A gas tank's front wall, 3 mm stainless steel 304, must be kept from bulging between its roof and a horizontal rib on its outside. Design the upright stiffener for its inner face; three go into each tank, 900 a year. Measured down from the roof's inner face, the outside rib lies at 219 to 227 mm, and the bend between roof and wall has a 3 mm inside radius. The gas is dry and at 0.04 MPa gauge, and one stiffener holds up to 246 mm of the wall's width. Live copper runs parallel to the wall, 62 mm from its inner face; in front of one stiffener the tips of the breaker's live contact blades come to 57 mm. All of these must stay 30 mm from any earthed metal.

The wall alone is the problem: a 50 mm strip of it has a second moment of 50 × 3³ / 12 = 113 mm⁴. A flat bar on edge, 20 mm deep and 8 mm thick, raises that to about 15,700 mm⁴.

The load is 0.04 × 246 = 9.8 N/mm over 223 mm, a moment of 9.8 × 223² / 8 = 61 Nm. The bar's free edge, 15.6 mm from the neutral axis, then sees 61 MPa, which is low for 304.

At 20 mm deep the bar leaves 37 mm to the blade tips and 42 mm to the copper behind them. It is 230 mm long: starting 5 mm under the roof it clears the bend, and it still runs 8 mm past the outside rib, so the two cross. Stainless 304 matches the wall for TIG welding. The piece is a plain laser-cut rectangle with no holes.

The model, in FreeCAD:

```python
"""Wall rib."""

import FreeCAD as App
import Part
from FreeCAD import Vector

WALL_RIB = (230, 20, 8)


def make_flat(length, width, thickness):
    return Part.makeBox(length, width, thickness, Vector(-length / 2, -width / 2, 0))


result = make_flat(*WALL_RIB)
Part.show(result)
```
